Our drumming robot listens through an electret capsule, 9.7 mm in diameter and 4.5 mm long, with two leads at its back. This part holds the capsule so that it faces forwards, towards whatever the robot is hitting, and lets the leads out at the rear.

It hangs beside the robot's wooden tower, against the 2 mm wide edge of an upright post. That edge is 10.1 mm to the side of the part's axis, which runs front to rear. The end of the tower's thin roof lies in the same plane, about 9 mm above the axis. There is no load beyond its own weight and the pull of the leads.

Visitors see it at once, and it should make them think of a stage microphone. We need two a year, for dry rooms.

Looks settle the outside and the capsule settles the inside. The part is a short tube, 20 mm across and 21 mm long, so its side comes within about 0.1 mm of the post. Glue there can also fill the hollow between its round top and the roof's end.

The front is open, with a 16.8 mm bore. At the back a floor 3 mm thick has a 10 mm hole for the capsule, 0.3 mm larger than it, which allows for paint. The capsule is longer than the floor is thick, so its leads stay within reach behind. The hole doesn't grip it, so a little glue round its back holds it against the pull of the leads.

Five rounded beads with small coves between them run round the outside and catch the light like turned metal. The wall is still about 1 mm at the coves.

For two a year I print it in PA12 powder with its axis upright, which keeps the beads round. It is tumbled smooth, because chrome paint shows every grain.

The part in FreeCAD (millimetres):

```python
"""Microphone ring. Its axis is Z, which runs rearwards from the open front at Z = 0."""

import FreeCAD as App
import Part
from FreeCAD import Vector
from math import sqrt

RING_D = 20
RING_L = 21
RING_BORE = 16.8
RING_FLOOR = 3
BEADS = 5
BEAD_R = 3.5
BEAD_COVE = 0.6
MIC_SEAT = 10


def ring_outline(inside):
    """Five beads along Z with a small cove between them."""
    step, r = RING_L / BEADS, RING_D / 2
    bead_x = r - BEAD_R
    foot = bead_x + sqrt(BEAD_R ** 2 - (step / 2) ** 2)

    # Each cove is tangent to the beads on both sides of it
    cove_x = bead_x + sqrt((BEAD_R + BEAD_COVE) ** 2 - (step / 2) ** 2)
    touch_x = bead_x + (cove_x - bead_x) * BEAD_R / (BEAD_R + BEAD_COVE)
    touch_z = step / 2 * BEAD_COVE / (BEAD_R + BEAD_COVE)

    edges = []
    start = Vector(foot, 0, 0)
    for k in range(BEADS):
        top = (k + 1) * step
        last = k == BEADS - 1
        end = Vector(foot, 0, RING_L) if last else Vector(touch_x, 0, top - touch_z)
        edges.append(Part.Arc(start, Vector(r, 0, (k + 0.5) * step), end).toShape())
        if not last:
            start = Vector(touch_x, 0, top + touch_z)
            edges.append(Part.Arc(end, Vector(cove_x - BEAD_COVE, 0, top), start).toShape())

    points = [(foot, RING_L), *inside, (foot, 0)]
    edges += Part.makePolygon([Vector(x, 0, z) for x, z in points]).Edges
    return Part.Face(Part.Wire(edges))


floor = RING_L - RING_FLOOR
outline = ring_outline([(MIC_SEAT / 2, RING_L), (MIC_SEAT / 2, floor), (RING_BORE / 2, floor), (RING_BORE / 2, 0)])

result = outline.revolve(Vector(0, 0, 0), Vector(0, 0, 1), 360)
Part.show(result)
```
